- Closes one side of a tall cabinet and keeps its bolted frame from leaning.
- Datum: centre of the side, in the plane of the posts' outer faces; y along the depth, z up.
- Posts: vertical, outer corners at y ±176 with 19 mm radius. Rivets of 3.2 mm go in at y ±148, z ±100, ±300 and ±500.
- Pan rims: 1.2 mm proud of the posts, starting at z ±525. Rivets at y ±112, z ±533; M6 corner screws pass through at y ±148, z ±533; their heads bear on bare metal and earth the panel.
- Further screw heads, 10.5 mm across, sit at y ±148, z 547 and z -562.
- A push of 105 N along the depth may act at the top of this side.
- Indoors; 2,000 a year.

As a shear web, the sheet takes the push through its rivets. Along each upright edge it passes 105 x 1,066 / 296 = 378 N, or 63 N on each of six rivets. A 0.8 mm sheet of DC01 is enough, laser cut, folded and powder coated, with the seats of the four M6 screw heads masked.

The panel is 314 mm wide, so it ends where the posts begin to round. At top and bottom it has to climb 1.2 mm onto the rims. A sharp step is difficult on a brake, so the sheet rises on a 15° ramp about 4.5 mm long, just before the rim.

It laps each rim by 15 mm. Its edge at z 540 then clears the nearest upper screw head by 547 - 5.25 - 540 = 1.75 mm. Rivet holes are 4 mm and screw holes 7 mm, which leaves play to square the frame before riveting. The panel is symmetrical and fits either side.

The model, in build123d:

```python
"""Side panel, drawn with its outside towards +y: x here runs along the cabinet's depth, which is y in the brief."""

from math import radians, tan
from build123d import *

HALF_D = 176
CORNER_R = 19
FLAT_Y = HALF_D - CORNER_R
M6_COARSE = 7
RIVET_CLEAR = 4
DOOR_H = 1045
GAP = 2.5
HALF_OPENING = DOOR_H / 2 + GAP
PAN_T = 1.2
SCREW_IN, SCREW_EDGE = 28, 8
SCREW_Y = HALF_D - SCREW_IN
PANEL_T, LAP = 0.8, 15
JOGGLE = 15  # degrees: a ramp that the brake can form in place of a sharp step
RIVET_Z, RIM_RIVET_Y = range(-500, 501, 200), 112
LAP_Z = HALF_OPENING + SCREW_EDGE


def strip(points, t, round_at=None):
    """Section of folded sheet. The metal lies left of the points; inside radii are t."""
    with BuildSketch() as section:
        with BuildLine():
            Polyline(*points)
            offset(amount=t, side=Side.LEFT, kind=Kind.INTERSECTION)
        make_face()
        for a, b, c in zip(points, points[1:], points[2:]):
            turns_left = (Vector(b) - Vector(a)).cross(Vector(c) - Vector(b)).Z > 0
            outer = CORNER_R if b == round_at else 2 * t
            near, far = section.vertices().sort_by_distance(Vector(b))[:2]
            for corner, radius in zip((near, far) if turns_left else (far, near), (outer, outer - t)):
                fillet(section.vertices().sort_by_distance(corner)[0], radius)
    return section.sketch


start = -FLAT_Y
end = FLAT_Y
step = PAN_T
post_lines = (SCREW_Y, -SCREW_Y)
rim_rivets = (RIM_RIVET_Y, -RIM_RIVET_Y)

crest, edge = HALF_OPENING - 0.5, HALF_OPENING + LAP
root = crest - step / tan(radians(JOGGLE))
upper = [(step, edge), (step, crest), (0, root)]
with BuildPart() as p:
    with BuildSketch(Plane.YZ.offset(start)):
        add(strip(upper + [(y, -z) for y, z in reversed(upper)], PANEL_T))
    extrude(amount=end - start)
    with Locations(Plane.XZ):
        with Locations([(x, z) for x in post_lines for z in RIVET_Z]):
            Hole(RIVET_CLEAR / 2)
        for lines, d in ((rim_rivets, RIVET_CLEAR), (post_lines, M6_COARSE)):
            with Locations([(x, z) for x in lines for z in (LAP_Z, -LAP_Z)]):
                Hole(d / 2)

result = p.part
```
